Each blade cylinder of a motorised brick bulldozer hangs from a head of parts stacked side by side in 8 mm layers. This part is the innermost layer. It keeps the pins and axles square while they carry the cylinder's thrust to the outermost layer.

Positions along one straight line, from the lowest:

- 0 and 16 mm: snap pins, 4.95 mm, whose barbs spring open in a counterbore 6.2 mm across and 0.8 mm deep.
- 8 and 24 mm: cross axles, 4.7 mm over arms 1.85 mm thick. They are pushed in by hand and must stay put.

Up to 33 N passes between the lower and the upper positions if one cylinder takes the whole thrust. The part may be fitted from either face. 40,000 a year; dry indoor use.

Four points in a line call for a straight beam: 31.8 mm long, with round ends, and 7.8 mm wide and thick, so that it fills its 8 mm layer with 0.2 mm to spare.

The holes alternate. At 0 and 16 mm they are round, 4.9 mm, and counterbored at both faces so that the barbs catch whichever way the beam is turned. At 8 and 24 mm they are cross-shaped and 0.05 mm tight. The tight part is the middle 5.6 mm; a round, flared mouth at each face guides the axle in.

At a round hole about 20 mm² of section remains. With 33 N that is 1.6 MPa, so ABS will do.

The beam has no pockets between its holes. At 8 mm pitch the round holes and crosses leave only about 3 mm between them, too little to be worth coring. It is moulded with the parting line at mid-thickness and 0.6° of draft each way, and all the holes lie in the direction of pull.

The part in CadQuery (millimetres):

```python
"""Beam 4L."""

import cadquery as cq

U = 8
GAP = 0.2
HOLE = 4.9
COUNTERBORE = 6.2
COUNTERBORE_H = 0.8
TIGHT = 0.05
AXLE, AXLE_ARM = 4.7, 1.85  # the axle, 0.1 under the standard 4.8; its holes here are TIGHT smaller still, to grip it
BEAM = U - GAP
DRAFT = 0.6
LAND = 2.8


def mirrored(half):
    return half + [(x, -z) for x, z in reversed(half)]


def pin_hole(length=BEAM):
    """Standard pin hole, counterbored at both ends."""
    r, floor = HOLE / 2, length / 2 - COUNTERBORE_H
    half = [(0, floor + 1), (COUNTERBORE / 2, floor + 1), (COUNTERBORE / 2 - 0.05, floor), (r + 0.15, floor), (r, floor - 0.25)]
    return cq.Workplane("XZ").polyline(mirrored(half)).close().revolve(360, (0, 0, 0), (0, 1, 0))


def cross(length, less=0):
    """The standard cross section, along z about the origin."""
    return (
        cq.Workplane("XY")
        .box(AXLE + 1, AXLE_ARM - less, length)
        .union(cq.Workplane("XY").box(AXLE_ARM - less, AXLE + 1, length))
        .intersect(cq.Workplane("XY").cylinder(length, (AXLE - less) / 2))
    )


holes = [(0, 0), (0, 2 * U)]
crosses = [(0, U), (0, 3 * U)]

# Upper half, with a drafted lead-in at each axle hole
beam = (
    cq.Workplane("XY")
    .center(0, 3 * U / 2)
    .slot2D(3 * U + BEAM, BEAM, 90)
    .extrude(BEAM / 2, taper=DRAFT)
)
lead_ins = (
    cq.Workplane("XY", origin=(0, 0, LAND))
    .pushPoints(crosses)
    .circle(AXLE / 2)
    .extrude(2, taper=-12)
)
beam = beam.cut(lead_ins).mirror("XY", union=True)

for x, y in holes:
    beam = beam.cut(pin_hole().translate((x, y, 0)))
for x, y in crosses:
    beam = beam.cut(cross(60, TIGHT).translate((x, y, 0)))

result = beam
```
